The wheel takes a servo motor's torque from its tapered shaft to a machine's gear. Distances are measured forward from the motor's mounting face.

- Teeth: 32, module 1.5, 14.5° pressure angle, profile shift 0.2, tip 51 mm across, between 24 and 36 mm.
- Shaft: taper 1:10, 16 mm across at 17 mm, ending at 45 mm. A Woodruff key 5 mm wide stands up to 9.3 mm from the axis, centred at 31 mm.
- An M10 nut and an 18 mm spring washer pull the wheel on from the front; the thread starts at 45 mm and ends at 58 mm.
- 11 N m continuous, 27 N m for seconds, reversing, up to 3,000 rpm; 200 N along the shaft, either way. No play on the shaft.
- Removable without damage. 20,000 a year.

27 N m at the 24 mm pitch radius is 1,125 N on the teeth. Over a 12 mm face, with a form factor of 0.32, the root sees 1,125 / (12 × 1.5 × 0.32) = 195 MPa. C45 with induction-hardened teeth carries that and resists wear.

The blank is turned, and the teeth are hobbed. Hubs of 40 mm on both sides lie below the 44.9 mm root circle, so the hob runs out freely.

The wheel is 28 mm long, from 18 to 46 mm. Its front stands 1 mm past the end of the taper, so the nut presses on the wheel and not on the shaft's shoulder. The tapered bore is ground after hardening, since it alone takes out the play and centres the teeth. A 5 mm keyway is broached right through to 10 mm from the axis, 0.7 mm over the key, so the key drives by its sides and never lifts the wheel.

CAD program (build123d, mm):

```python
"""Toothed wheel. Its z runs from its front, 46 mm before the motor's mounting face, back toward the motor.

WHEEL_Z, TAPER_Z and the z of taper_r count from the mounting face instead, negative forward.
"""

from math import acos, cos, degrees, pi, radians, sin, tan
from build123d import *

DRAFT = 1
TAPER_D = 16
TAPER_Z = -17
TAPER = 0.1
KEY_W = 5
WHEEL_Z, WHEEL_L, WHEEL_HUB = -46, 28, 40
WHEEL_TEETH, MODULE, PRESSURE_ANGLE, SHIFT, BACKLASH, TEETH_FROM, TOOTH_CHAMFER = 32, 1.5, 14.5, 0.2, 0.06, 10, 1
TEETH_W, WHEEL_KEYWAY = 12, 10


def polar(r, angle):
    return r * cos(radians(angle)), r * sin(radians(angle))


def lean(height, angle=DRAFT):
    return height * tan(radians(angle))


def outline(corners, plane=Plane.XY):
    """A face through corners (x, y) or (x, y, radius)."""
    if sum(a[0] * b[1] - a[1] * b[0] for a, b in zip(corners, [*corners[1:], corners[0]])) < 0:
        corners = corners[::-1]
    with BuildSketch(plane) as face:
        Polygon(*[corner[:2] for corner in corners], align=None)
        for x, y, *radius in corners:
            if radius:
                fillet(face.vertices().sort_by_distance((x, y, 0))[0], radius[0])
    return face.sketch


def section(corners):
    """Half a section (r, z), to revolve about z."""
    return outline(corners, Plane.XZ)


def taper_r(z):
    return (TAPER_D + (z - TAPER_Z) * TAPER) / 2


TIP_R, TEETH_TO = MODULE * (WHEEL_TEETH + 2) / 2, TEETH_FROM + TEETH_W
WHEEL_FRONT = [(WHEEL_HUB / 2 - 0.5, 0), (WHEEL_HUB / 2, 0.5), (WHEEL_HUB / 2, TEETH_FROM, 0.8), (TIP_R - TOOTH_CHAMFER, TEETH_FROM), (TIP_R, TEETH_FROM + TOOTH_CHAMFER)]
WHEEL_BACK = [(WHEEL_HUB / 2 - 0.5, WHEEL_L), (WHEEL_HUB / 2, WHEEL_L - 0.5), (WHEEL_HUB / 2, TEETH_TO, 0.8), (TIP_R - TOOTH_CHAMFER, TEETH_TO), (TIP_R, TEETH_TO - TOOTH_CHAMFER)]
WHEEL_BORE = [(taper_r(WHEEL_Z + WHEEL_L) + 0.5, WHEEL_L), (taper_r(WHEEL_Z + WHEEL_L - 0.5), WHEEL_L - 0.5), (taper_r(WHEEL_Z), 0)]


def tooth_gap():
    """The space between two involute teeth, symmetric about x."""
    pitch = MODULE * WHEEL_TEETH / 2
    base, root = pitch * cos(radians(PRESSURE_ANGLE)), pitch + (SHIFT - 1.25) * MODULE
    involute = lambda r: tan(acos(base / r)) - acos(base / r)
    half = lambda r: degrees((pi * MODULE / 2 - lean(2 * SHIFT * MODULE, PRESSURE_ANGLE) + BACKLASH) / (2 * pitch) + involute(r) - involute(pitch))
    radii = [base + (TIP_R + 0.2 - base) * k / 5 for k in range(6)]
    foot = lean(root, half(base))
    with BuildSketch() as gap:
        with BuildLine():
            flanks = [Spline(*[polar(r, side * half(r)) for r in radii]) for side in (1, -1)]
            FilletPolyline(flanks[0] @ 0, (root, foot), (root, -foot), flanks[1] @ 0, radius=0.3 * MODULE)
            Line(flanks[0] @ 1, flanks[1] @ 1)
        make_face()
    return gap.sketch


with BuildPart() as wheel:
    revolve(section([*WHEEL_FRONT, *WHEEL_BACK[::-1], *WHEEL_BORE]), Axis.Z)
    with BuildSketch():
        with PolarLocations(0, WHEEL_TEETH):
            add(tooth_gap())
        Rectangle(WHEEL_KEYWAY, KEY_W, align=(Align.MIN, Align.CENTER))
    extrude(amount=WHEEL_L, dir=(0, 0, 1), mode=Mode.SUBTRACT)

result = wheel.part
```
